Each side wall of a biosafety cabinet has a mains outlet, recessed behind a flush hinged cover. Design the recess. One design must serve both walls: 800 a year.

- Datum: the cover's centre, on the wall's outer face. The wall is 1.5 mm 304, passivated after welding.
- The wall's opening is 90.4 mm wide and 120.4 high, with a finger notch that reaches 57 mm forward.
- The duplex outlet is gasketed and fitted from outside, centred 14 mm forward. Its face is 33.2 x 66.6 mm, its 3.5 mm screws are 96.8 mm apart vertically, and its body reaches 24 mm back from its mounting face.
- The cover's hinge takes two M3 screws, 28 mm rearward and 30 mm above and below centre.
- An angled plug, 35 mm deep, stays in with the cover shut.
- A side panel stands 70.8 mm outside the wall.
- Tight at 500 Pa; splashed, and wiped with ethanol.

Depth is squeezed from both sides. At 42 mm, the outlet's body ends at 42 + 24 = 66 mm, which leaves 4.8 to the side panel. The outlet's face stands 4 mm in from the box's outer face, so a plug has 38 mm behind the shut cover.

The box is a pan of 108 x 124 mm, laser cut and bent from 1.5 mm 304 to weld to the wall. Through the wall's opening it becomes part of the casing, so its corners and bend reliefs are welded gas-tight.

It sits 6 mm forward of the cover's centre. Its inside then reaches 58.5 mm forward, past the finger notch at 57, and 46.5 rearward, past the opening's edge at 45.2. The lower wall lies only 0.3 mm below the sill, so a spill can be wiped straight out.

The window, 33.6 x 67 mm, leaves 0.2 mm round the outlet's face, and the outlet's gasket seals this gap from outside. All holes are symmetrical about the middle height, so the same box fits left and right.

CAD program (build123d, mm):

```python
"""Outlet box. The origin is the middle of its outer face, 42 mm outside the wall's outer face
and 6 mm forward of the cover's centre; x points rearward, z into the cabinet."""

from itertools import pairwise
from math import atan2, cos, degrees, hypot, radians, sin, tan
from build123d import *

REAR = Vector(0, 1, 0)
UP = Vector(0, 0, 1)
SIDES = (-1, 1)
ON = (Align.CENTER, Align.CENTER, Align.MIN)
CUT = Mode.SUBTRACT
FLIP = Rot(180, 0, 0)
T = 1.5
DOOR = (88, 118)
OUTLET_BOX, OUTLET_OFF = (108, 124, 42), -6  # deep enough for a plug, its bottom level with the sill


def at(x, y, z, way=UP, along=None):
    """A place whose z points the given way."""
    return Location(Plane((x, y, z), x_dir=along, z_dir=way))


def around(middle, size):
    return middle - size / 2, middle + size / 2


HINGE_AT = (DOOR[0] / 2 - 6, 0, T + 4)
OUTLET_SCREWS = [Pos(-8, side * 48.4, T) for side in SIDES]  # NEMA 5-15 duplex
HINGE_SCREWS = [Pos(HINGE_AT[0] - OUTLET_OFF - 10, side * 30, 0) * FLIP for side in SIDES]  # bedded in sealant


def holes(places, d, depth=5, frame=Pos()):
    with Locations([frame * place for place in places]):
        Hole(d / 2, depth)


def window(u, v, radius=3, mode=CUT):
    """A rounded rectangle between two limits each way, in a sketch."""
    with Locations((sum(u) / 2, sum(v) / 2)):
        RectangleRounded(max(u) - min(u), max(v) - min(v), radius, mode=mode)


def band(points, t, radii=None):
    """The section of a bent sheet: the points follow one face, with the metal on their left; radii are inside."""
    near = [Vector(p) for p in points]
    lefts = [UP.cross(b - a).normalized() for a, b in pairwise(near)]
    far = [p + (u + v) * (t / (1 + u.dot(v))) for p, u, v in zip(near, lefts[:1] + lefts, lefts + lefts[-1:])]
    bends = list(zip(radii or [t] * len(near), (u.cross(v).Z > 0 for u, v in pairwise(lefts))))
    with BuildSketch() as section:
        with BuildLine():
            FilletPolyline(near, radius=[r + t * left for r, left in bends])
            FilletPolyline(far, radius=[r + t * (not left) for r, left in bends])
            Line(near[0], far[0])
            Line(near[-1], far[-1])
        make_face()
    return section.sketch


def flange(a, b, up, height, t=T, angle=90, radius=None):
    """A flange bent toward up from the edge a to b of a sheet's underside; seen from up, the sheet lies to its left."""
    edge, turn = Vector(b) - Vector(a), radians(angle)
    out, corner = edge.cross(up).normalized(), (t + (radius or t)) * tan(turn / 2)
    with BuildPart() as bent:
        with BuildSketch(Plane(b, x_dir=out, z_dir=-edge)):
            add(band([(-1, 0), (corner, 0), (corner + height * cos(turn), height * sin(turn))], t, [radius or t]))
        extrude(amount=edge.length)
    return bent.part


def pan(length, width, depth, t, flare=(0, 0)):
    """A sheet with four walls folded up, their corners closed for welding; flare is how far the rim stands out."""
    half = (length / 2 - t, width / 2 - t)
    tilt = [atan2(depth - t, out) for out in flare]
    back = [t * tan(angle / 2) for angle in tilt]
    with BuildPart() as box:
        Box(2 * (half[0] - back[0]), 2 * (half[1] - back[1]), t, align=ON)
        for quarter in range(4):
            i, j, spin = quarter % 2, 1 - quarter % 2, Rot(0, 0, 90 * quarter)
            x, y, slant = half[i] - back[i], half[j] - back[j], hypot(depth - t, flare[i])
            add(flange((x, -y, 0), (x, y, 0), UP, 2 * back[i] + 1, t, degrees(tilt[i])).moved(spin))
            ends = [(half[j] + flare[j] * d / slant - 0.1, d) for d in (back[i] + 0.5, slant)]
            with BuildSketch(Plane(spin * at(half[i], 0, t, (sin(tilt[i]), 0, -cos(tilt[i])), REAR))):
                Polygon(*ends, *[(-u, d) for u, d in ends[::-1]], align=None)
            extrude(amount=t)
    return box.part


with BuildPart() as box:
    add(pan(*OUTLET_BOX, T))
    with BuildSketch():
        window(around(OUTLET_SCREWS[0].position.X, 33.6), around(0, 67), 0.5, Mode.ADD)
    extrude(amount=T, mode=CUT)
    holes(OUTLET_SCREWS, 4)
    holes(HINGE_SCREWS, 3.4)

result = box.part
```
